A strap fuse and its welds lie bare on the end of a lithium-ion cell. This part covers them and keeps them from working loose. Datum: centre of the cell's end face, x into the cell, y across, z through its thickness, in mm.

- Cell: 10.5 thick, 33.8 wide.
- Fuse, tabs and joined lead: y −10 to 10, up to 1.1 out from the face. The lead goes on towards −y and must be free to leave.
- Case ribs beside the fuse: inner faces at y −11.65 and 11.35.
- Case end wall: 2.1 from the face.
- Foam frames lie on both broad faces of the cell from x 4. Nothing may run under them.
- The fuse warms up when it trips.
- One for each of 200,000 packs a year.

The cover has to hold on to the cell itself, so it is a self-adhesive strip folded over the fuse onto both broad faces. It is PET, 0.1 mm thick, die-cut as a rectangle of about 22 x 18.4 mm and folded by hand pressure.

The 22 mm width covers the fuse and its tabs with 1 mm to spare at each end. It still clears the nearer case rib by 0.35 mm. The lead leaves from under the open edge.

Each leg reaches 3 mm onto the cell and stops 1 mm before the foam frame. Longer legs would soon lift the frame by their thickness.

Over the fuse the tape stands 1.2 mm out from the cell's end, which leaves 0.9 mm to the wall. How it bears the heat of a tripped fuse is to be tested.

The model, in FreeCAD:

```python
"""Cover tape."""

import FreeCAD as App
import Part
from FreeCAD import Vector

FILM_T = 0.15
WRAP_W, WRAP_T, WRAP_LEG, WRAP_R = 22, 0.1, 3, 0.5  # cover tape
CELL_T = 10.5
PTC_T = 0.8
LEAD_T = 0.15
STACK = FILM_T + PTC_T
INSIDE_L = WRAP_LEG + STACK + LEAD_T


def rounded_box(x, length, height, radius):
    """Box from x along +X, its two edges along Y at the x end rounded."""
    box = Part.makeBox(length, WRAP_W, height, Vector(x, -WRAP_W / 2, -height / 2))
    edges = [
        e for e in box.Edges
        if e.BoundBox.YLength > WRAP_W / 2 and e.CenterOfMass.x < x + length / 2
    ]
    return box.makeFillet(radius, edges)


inside = rounded_box(-STACK - LEAD_T, INSIDE_L, CELL_T, WRAP_R)

tape = rounded_box(
    -STACK - LEAD_T - WRAP_T, INSIDE_L + WRAP_T, CELL_T + 2 * WRAP_T, WRAP_R + WRAP_T
).cut(inside)

result = tape
Part.show(result)
```
